A robot carries an electric field probe on the end of a round plastic post, and this piece joins the two. The post is 32.9 mm across and reaches 59 mm into it. Three millimetres below the post's end, on the same axis, begins the probe's neck: 37.9 mm across and 67.5 mm long, with a 54 mm body below. A plug 10 mm across and 28 mm long stands up from the neck into the hollow post. The probe weighs 0.4 kg, is changed by hand without tools, and must come back to the same height and line. Metal near the probe disturbs its reading. It is used in a dry laboratory; 200 a year.

Because metal would disturb the field, the holder is black acetal, which also turns cleanly and doesn't scratch the probe. It starts as round bar and stays round: 62 mm across and 129 mm long.

Post and probe share an axis, so their bores, 33 and 38 mm, are stepped from the two ends. A ledge 3 mm thick is left between them. The post stands on one side of it and the probe's neck stops against the other, which gives the same height each time. Its 24 mm opening lets the plug through.

The walls are 14.5 mm round the post and 12 mm round the neck, enough for M6 threads cut straight into the plastic. Two in line fix the post. Three more hold the probe by hand screws, two at one angle and a third 90° round from them at a height in between, so the neck is pushed against one side of its bore, which is 0.1 mm wider, and comes back to the same line within 0.1 mm. Outer edges have 2 mm chamfers.

The model, in OpenSCAD:

```openscad
// Probe holder. z points up along the axis, from 212 mm above the post's end.

$fn = 96;
eps = 0.1;

TOOL_POST = 33;
POST_LOW = -212;

HOLDER = 62;
HOLDER_TOP = -153;
HOLDER_LOW = -282;
HOLDER_BORE = 38;
HOLDER_STEP = -215;
STEP_BORE = 24;

POST_SCREWS = [[180, -163], [180, -202]];  // angle, height
WING_SCREWS = [[240, -232], [240, -268], [150, -255]];  // angle, height

// Half of the turned section, with its chamfers.
module half_section() {
    polygon([
        [HOLDER_BORE / 2, HOLDER_LOW + 1],
        [HOLDER_BORE / 2 + 1, HOLDER_LOW],
        [HOLDER / 2 - 2, HOLDER_LOW],
        [HOLDER / 2, HOLDER_LOW + 2],
        [HOLDER / 2, HOLDER_TOP - 2],
        [HOLDER / 2 - 2, HOLDER_TOP],
        [TOOL_POST / 2 + 1, HOLDER_TOP],
        [TOOL_POST / 2, HOLDER_TOP - 1],
        [TOOL_POST / 2, POST_LOW],
        [STEP_BORE / 2, POST_LOW],
        [STEP_BORE / 2, HOLDER_STEP],
        [HOLDER_BORE / 2, HOLDER_STEP]
    ]);
}

module drilled(diameter, depth) {
    translate([0, 0, -depth])
        cylinder(d = diameter, h = depth + eps);
}

// On a cylinder about z, looking outward.
module radial(angle, radius, height) {
    rotate([0, 0, angle])
        translate([radius, 0, height])
            rotate([90, 0, 90])
                children();
}

difference() {
    rotate_extrude()
        half_section();
    for (screw = concat(POST_SCREWS, WING_SCREWS))
        radial(screw[0], HOLDER / 2, screw[1])
            drilled(6, (HOLDER - TOOL_POST) / 2 + 1);
}
```
